Next to a spot-welding cable a magnetic reed contact sees 40 mT along its length and would close at 6 mT, so this part must lead that field past it and still let in the field of a piston magnet from below. The reed is 2.2 mm thick and 10 mm long, its axis runs 4.25 mm off the face of a circuit board that stands on edge over the piston, and its two leads are bent over to that face, to solder spots 1 mm wide and 13 mm apart; the free room is 9 mm to one side of the reed's middle and 10 mm to the other, 3.3 mm away from the piston (2.9 mm at the 9 mm end, where a lead enters) and 1.8 mm toward it, and 9.1 mm off the board's face. The part is soldered to the board and potted, and 6,000 are needed a year.

Iron all round the reed would shut out the piston's magnet as well. The screen is therefore a bridge: a back above the reed and a leg past each end, open toward the piston. An outside field along the reed enters one leg, runs through the back and leaves by the other. By estimate a tenth of it still reaches the reed, which is to be tested.

Soft DC01 strip carries flux well and folds easily, so the part is blanked, folded and then tinned for soldering. It is 1.5 mm thick, to stay short of saturation, and 8.5 mm wide, so that the reed lies midway between its two open edges.

The length is 18 mm. That leaves 15 mm between the legs and 0.5 mm to each solder spot. The back passes 0.2 mm over the glass, and the legs reach 1.5 mm below the reed's axis. The inner bend radius is 0.8 mm.

The model, in CadQuery:

```python
"""Screen. A soft iron strip that stands on the board, over the reed and round both its ends, and is open toward the piston and along its two edges.
It leads an outside field past the reed, which by estimate gets a tenth of it. y = 0 is the outside of its back."""

import cadquery as cq

SCREEN_L, SCREEN_W, SCREEN_T, SCREEN_R, SCREEN_TOP, SCREEN_FOOT = 18, 8.5, 1.5, 0.8, 6.4, 2.1

foot = SCREEN_FOOT - SCREEN_TOP
inside = (
    cq.Workplane("XY", origin=(0, foot, 0))
    .box(SCREEN_L - 2 * SCREEN_T, -foot - SCREEN_T, SCREEN_W, centered=(True, False, False))
    .edges("|Z and >Y")
    .fillet(SCREEN_R)
)
screen = (
    cq.Workplane("XY", origin=(0, foot, 0))
    .box(SCREEN_L, -foot, SCREEN_W, centered=(True, False, False))
    .edges("|Z and >Y")
    .fillet(SCREEN_R + SCREEN_T)
    .cut(inside)
)

result = screen
```
